This link joins a robot's forearm-roll joint to its wrist. Take the upper joint's seam as the datum, with the roll axis pointing down.

At the top, a spigot 101.9 mm across enters by 13 mm. It has sixteen radial M4 threads, 7.5 mm from the seam, and a 3 mm dowel at 46.5 mm radius. The joint is 114 mm across. At the bottom, the wrist's socket has its mouth 520 mm down and 158 mm to the side, on a parallel axis. It is 70 mm in bore, 20 mm deep and 84 mm across outside, with six radial M4 screws 7.5 mm inside its mouth and a 3 mm dowel at 31.5 mm radius. The two dowels lie on opposite sides, square to the sideways offset.

Wrist, tool and load pull with 320 N across the link, 604 mm from the datum and in line with the roll axis. Three leads of up to 3.5 mm pass inside. Dust and splashes must stay out. 100 a year.

The two ends are 158 mm out of line, so a straight tube won't do, and a welded bend would distort at the seats. At 100 a year, a hollow sand casting in A356 gives the curve with one core. Only the ends are machined.

The axis eases sideways in an S, so it leaves both joints square. The outside shrinks from 57 to 42 mm radius, as the bending moment does. The wall is about 5.5 mm from some 100 mm down almost to the wrist, and 5 mm at the upper row of screws. There the stress is 320 × 597 / 43,000 = 4.4 MPa, or about 6 MPa with the metal lost to the holes. Casting sets the wall, not strength.

The core's sections stand up to 21 mm lower than those of the skin that they follow. With the skin's radii less 5.5 mm, they would thin the wall to about 4 mm some 100 mm down. The stress there would be only 320 × 504 / 31,500 = 5.1 MPa, but a sand core can shift by a millimetre, and 3 mm may not fill. So the core's upper sections are slimmed by 2, 1 and 0.5 mm in radius, and the last one above the neck by 0.5 mm, as the core swells before it narrows. That keeps the wall at about 5.5 mm and the stress at 320 × 504 / 41,000 = 3.9 MPa, and a shifted core still leaves over 4 mm.

The top is bored to 102 mm, 13 mm deep, with sixteen countersunk holes and a rebate for a band that covers them. The band shuts only the holes: the spigot has 0.1 mm of play and no seal, so splashes could creep in at the seam. A bead of flange sealant all round the socket's floor, on which the spigot seats, keeps them out. It is laid when the joint is fitted, and renewed whenever the joint is opened. The lower end is a spigot of 69.88 mm, which leaves 0.12 mm for adhesive in its socket. Its bore is 54 mm, so the wall is almost 8 mm and holds the M4 threads. The same hollow carries the leads.

The model, in CadQuery:

```python
"""Forearm."""

import math
import cadquery as cq

FOREARM = 734
WRIST_OFFSET = 158
J4_SEAM = 130
BAND_T = 1
WALL = 5.5
SHELF = 12
LEAD_IN = 0.5
SEAT_SLIP = 0.12
FOREARM_SOCKET = dict(od=84, bore=70, depth=20, band=13, ledge=7, screw=(4, 12, 6), row=7.5, dowel=3)
WRIST_SOCKET = dict(od=114, bore=102, depth=13, band=13, ledge=9, screw=(4, 12, 16), row=7.5, dowel=3)
BEND_REACH = 84
FOREARM_L = FOREARM - J4_SEAM - BEND_REACH
FOREARM_NECK = 54
FOREARM_RADII = (57, 55, 51, 48, 46, 45, 44, 43, 42)  # at even steps from the roll joint to the wrist
CORE_SLIM = (2, 1, 0.5, 0, 0, 0, 0.5)  # taken off the core's radii, as its sections stand lower than the skin's and it swells between them
CLEAR = {3: 3.4, 4: 4.5, 5: 5.5, 6: 6.6, 8: 9, 10: 11, 12: 13.5}
SINK, PROUD = 0.4, 0.1  # a countersunk head lies under a curved face, and its hole starts over it


def round_about(count, tool):
    """Copies of a radial tool, spread round the z axis."""
    tools = cq.Workplane()
    for k in range(count):
        tools = tools.add(tool.rotate((0, 0, 0), (0, 0, 1), 360 * (k + 0.5) / count))
    return tools


def turned(points, origin=(0, 0, 0)):
    """A half section, turned about the upright axis through its origin."""
    return cq.Workplane("XZ", origin=origin).polyline(points).close().revolve(360, (0, 0), (0, 1))


def eased(share):
    return share * share * (3 - 2 * share)


def dowel_hole(d, origin, facing):
    """A reamed hole with its drilled end, going in from a face that looks up or down."""
    reamed = cq.Workplane("XY", origin=origin).circle(d / 2).extrude(-facing * (d + 1))
    drilled = cq.Workplane("XY", origin=origin).circle(d / 2 - 0.1).extrude(-facing * (d + 2))
    return reamed.union(drilled)


def socket_throat(s):
    """The way past the ledge of a socket, and its bore."""
    ledge, bore, start = s["bore"] / 2 - s["ledge"], s["bore"] / 2, -s["depth"] - SHELF
    return turned([(0, start - 6), (ledge - 6, start - 6), (ledge - 1.8, start - 4.2), (ledge, start + 0.5),
                   (ledge, -s["depth"]), (bore, -s["depth"]), (bore, 0), (0, 0)])


def socket_screws(s):
    """Countersunk radial holes of a socket whose mouth is at z = 0."""
    d, _, count = s["screw"]
    hole, row = CLEAR[d] / 2, -s["row"]
    outside = s["od"] / 2 - BAND_T + PROUD
    inside = s["bore"] / 2 - 1
    top = 1.12 * d + SINK + PROUD + BAND_T
    end = outside + BAND_T  # the cutter's cone goes on past the edge of a band's rebate
    screw = (
        cq.Workplane("XZ")
        .polyline([(inside, row), (inside, row + hole), (end - top + hole, row + hole), (end, row + top), (end, row)])
        .close()
        .revolve(360, (0, row), (1, row))
    )
    return round_about(count, screw)


def cut_socket(body, s):
    """Machines a socket whose mouth is at z = 0: the bore with its lead-in, the rebate for the band, and the holes."""
    r, band = s["bore"] / 2, s["od"] / 2 - BAND_T
    return (
        body
        .cut(turned([(0, -s["depth"]), (r, -s["depth"]), (r, -LEAD_IN), (r + LEAD_IN, 0), (0, 0)]))
        .cut(turned([(band, -s["band"]), (band + 4, -s["band"]), (band + 4, 0), (band, 0)]))
        .cut(socket_screws(s))
        .cut(dowel_hole(s["dowel"], (0, (s["bore"] - s["ledge"]) / 2, -s["depth"]), 1))
    )


def forearm_centre(share):
    """The forearm hangs from z = 0 and bows out along x."""
    return cq.Vector(WRIST_OFFSET * eased(share), 0, -FOREARM_L * share)


def forearm_loft(radii, first=0.0, last=1.0):
    sections = []
    for k, radius in enumerate(radii):
        share = first + (last - first) * k / (len(radii) - 1)
        lean = 6 * share * (1 - share) * WRIST_OFFSET / FOREARM_L
        sections.append(cq.Wire.makeEllipse(radius * math.hypot(1, lean) + 0.01, radius, forearm_centre(share),
                                            cq.Vector(0, 0, 1), cq.Vector(1, 0, 0)))
    return cq.Workplane(obj=cq.Solid.makeLoft(sections))


# Where the forearm enters the bend housing's socket
FOREARM_TIP = (WRIST_OFFSET, 0, -FOREARM_L)


def forearm_skin():
    depth = FOREARM_SOCKET["depth"]
    r = (FOREARM_SOCKET["bore"] - SEAT_SLIP) / 2
    plug = turned([(0, 0), (0, -depth), (r - LEAD_IN, -depth), (r, LEAD_IN - depth), (r, 0)], FOREARM_TIP)
    return forearm_loft(FOREARM_RADII).union(plug)


def forearm_room():
    s, depth = WRIST_SOCKET, FOREARM_SOCKET["depth"]
    ledge, neck = s["bore"] / 2 - s["ledge"], FOREARM_NECK / 2
    first, last = (s["depth"] + SHELF) / FOREARM_L, 1 - 10 / FOREARM_L
    radii = [ledge + 2, *[r - WALL - slim for r, slim in zip(FOREARM_RADII[1:-1], CORE_SLIM)], neck + 2]
    way_out = cq.Workplane("XY", origin=(WRIST_OFFSET, 0, -FOREARM_L - depth)).circle(neck).extrude(depth + 14)
    return forearm_loft(radii, first, last).union(socket_throat(s)).union(way_out)


def forearm_holes(body):
    """Cuts the tapped radial holes and the dowel's hole at the tip."""
    s = FOREARM_SOCKET
    d, _, count = s["screw"]
    screw = cq.Workplane("YZ", origin=(s["bore"] / 2, 0, -s["row"])).circle(d / 2).extrude(-8.5)
    dowel = (WRIST_OFFSET, -(s["bore"] - s["ledge"]) / 2, -FOREARM_L - s["depth"])
    return body.cut(round_about(count, screw).translate(FOREARM_TIP)).cut(dowel_hole(s["dowel"], dowel, -1))


forearm = forearm_skin().cut(forearm_room())
forearm = cut_socket(forearm, WRIST_SOCKET)  # its floor takes a bead of flange sealant when the joint is fitted
forearm = forearm_holes(forearm)

result = forearm
```
